A dresser's central foot is an upright board, 18 mm side to side and 74 mm front to back. It passes through an 18 mm plywood bearer, which is too thin to hold it when the dresser is pushed sideways. This part goes under the bearer and makes the joint deeper.

- Datum: x from the dresser's middle, y from the front of its case (the top overhangs that by 5), z from the floor, in mm.
- The bearer's underside is at z = 161. It is 130 wide and runs from y = 68 to 408. It has four 2.8 pilot holes, at x = ±40, y = 247 and 323, for 4 x 40 countersunk screws.
- The foot is centred on x = 0, y = 285 and will be glued in after this part is fixed.
- Sideways load: 650 N at the floor, towards either side.
- Keep at least 120 clear above the floor, for cleaning.
- Hidden from view; 500 a year.

In the bearer alone the foot has 18 mm of grip, and the pressure on it would be about 28 MPa. A 25 mm cleat makes that 43 mm, with its middle 157.5 mm above the floor: 650 x 157.5 / (74 x 43² / 6) + 650 / (74 x 43) = 4.7 MPa. The cleat's underside is then at z = 136.

The cleat is ash with its grain from side to side. The foot pushes sideways, so it bears on end grain, which is far harder to crush than the side of the grain.

It is routed to 130 x 116 mm, as wide as the bearer, and left bare. The mortise is 18.1 x 74.2 mm with relieved corners, and nearly 18 mm of wood remains beyond each end. Four countersunk 4.5 mm holes, two on each side of the foot, take the screws into the bearer.

The screws alone can't make cleat and bearer act as one piece 43 mm deep. At the pressures above, the foot pushes the cleat along the bearer with about 3.9 kN. That is nearly 1 kN on each 4 mm screw, too much with only 15 mm of it in the plywood. So the cleat is also glued to the bearer, with PVA wood glue, when it is screwed on: over some 13 600 mm² the glue then carries only 0.3 MPa. The screws clamp the joint while the glue sets, and any glue squeezed into the mortise is wiped out before the foot goes in.

The model, in CadQuery:

```python
"""Foot cleat."""

import cadquery as cq

BOARD = 18
CLEAR = 159  # under the rails and the sides
FOOT_Y = 285
FOOT_TOP = 74
CENTRE_W, CLEAT_W, CLEAT_T = 130, 116, 25  # centre bearer, and the cleat that braces the foot under it
MORTISE_W, MORTISE_L, MORTISE_R = BOARD + 0.1, FOOT_TOP + 0.2, 3  # for the centre foot
CLEAT_SCREWS = [(x, y) for x in (-40, 40) for y in (-38, 38)]  # from the middle of the foot
RAIL_T = 20
SILL = CLEAR + RAIL_T
CENTRE_Z, CLEAT_Z = SILL - BOARD, SILL - BOARD - CLEAT_T  # undersides of the centre bearer and the cleat
CLEARANCE = 4.5
CLEAT_SINK = 8


def mortise():
    """For the centre foot, with relieved corners."""
    x, y, r = MORTISE_W / 2, MORTISE_L / 2, MORTISE_R
    return (
        cq.Workplane("XY", origin=(0, FOOT_Y, CENTRE_Z))
        .moveTo(x, -y)
        .lineTo(x, y)
        .threePointArc((x - r, y + r), (x - 2 * r, y))
        .lineTo(-x + 2 * r, y)
        .threePointArc((-x + r, y + r), (-x, y))
        .lineTo(-x, -y)
        .threePointArc((-x + r, -y - r), (-x + 2 * r, -y))
        .lineTo(x - 2 * r, -y)
        .threePointArc((x - r, -y - r), (x, -y))
        .close()
        .extrude(-CLEAT_T)
    )


# its grain runs from side to side, so that a push on the foot bears on end grain
# its top is glued to the bearer as well as screwed, so that the two grip the foot as one piece
cleat = (
    cq.Workplane("XY", origin=(0, FOOT_Y, CLEAT_Z))
    .box(CENTRE_W, CLEAT_W, CLEAT_T, centered=(True, True, False))
    .cut(mortise())
    .faces("<Z")
    .workplane(origin=(0, FOOT_Y, CLEAT_Z))
    .pushPoints(CLEAT_SCREWS)
    .cskHole(CLEARANCE, CLEAT_SINK, 90)
)

result = cleat
```
